- Clamps three insulated power wires into a base, so that a short circuit cannot throw them apart.
- Datum: the middle wire's axis. The wires are 8.7 mm thick, lie side by side at 16 mm, and are half sunk in the base, whose face is level with their axes.
- Two M4 socket screws come from the front, 25 mm to each side, through this part and the base.
- A guard's wall stands 33 mm to the left of the middle wire.
- At the fault's peak of 17 kA the wires push with 3.6 N per mm; each support holds up to 155 mm of wire, so it takes up to 560 N sideways.
- The part touches 380 V wires, indoors, up to 50 °C inside the cabinet.
- Needed: 3,600 a year.

This piece must insulate, stay stiff when warm and stand a sudden 560 N. GPO-3, a glass-polyester laminate, does all three; 10 mm sheet gives the wires a broad seat.

The cap is a block 62 mm long and 12 mm high, so its end keeps 2 mm from the guard. Three half-round seats of 8.6 mm face the base. They are 0.1 mm smaller than the wire, so the closed cleat nips the insulation and the wires cannot creep down. Over each seat 7.7 mm of laminate is left.

The outer wires push outward, toward the screws. These stand close by in 4.5 mm holes, with 2.5 mm of laminate between seat and hole, so the steel backs up the thin wall.

The outline with its seats is routed from sheet in one pass; the screw holes run in the sheet's plane, from edge to edge, and are drilled in a jig.

CAD program (OpenSCAD, mm):

```openscad
// Supply cleat cap.

$fn = 96;

SUPPLY_TERMINAL_W = 16;
CLEAT_T = 10;
CLEAT_CAP_H = 12;
CLEAT_BORE = 8.6;  // it nips a wire of 8.7
CLEAT_SCREW_OUT = 9;  // screw and end from the outer wire
CLEAT_END = 15;
CLEAR_4 = 4.5;  // clearance hole of an M4 screw

eps = 0.01;

// One half of a cleat for three power wires, which run along z; it lies under y = 0.
module cleat_half(pitch, height) {
    width = 2 * (pitch + CLEAT_END);
    linear_extrude(CLEAT_T, center = true)
        difference() {
            translate([-width / 2, -height])
                square([width, height]);
            for (i = [-1:1])
                translate([i * pitch, 0])
                    circle(d = CLEAT_BORE);
        }
}

pitch = SUPPLY_TERMINAL_W;
height = CLEAT_CAP_H;

difference() {
    cleat_half(pitch, height);
    for (side = [-1, 1])
        translate([side * (pitch + CLEAT_SCREW_OUT), eps, 0])
            rotate([90, 0, 0])
                cylinder(d = CLEAR_4, h = height + 2 * eps);
}
```
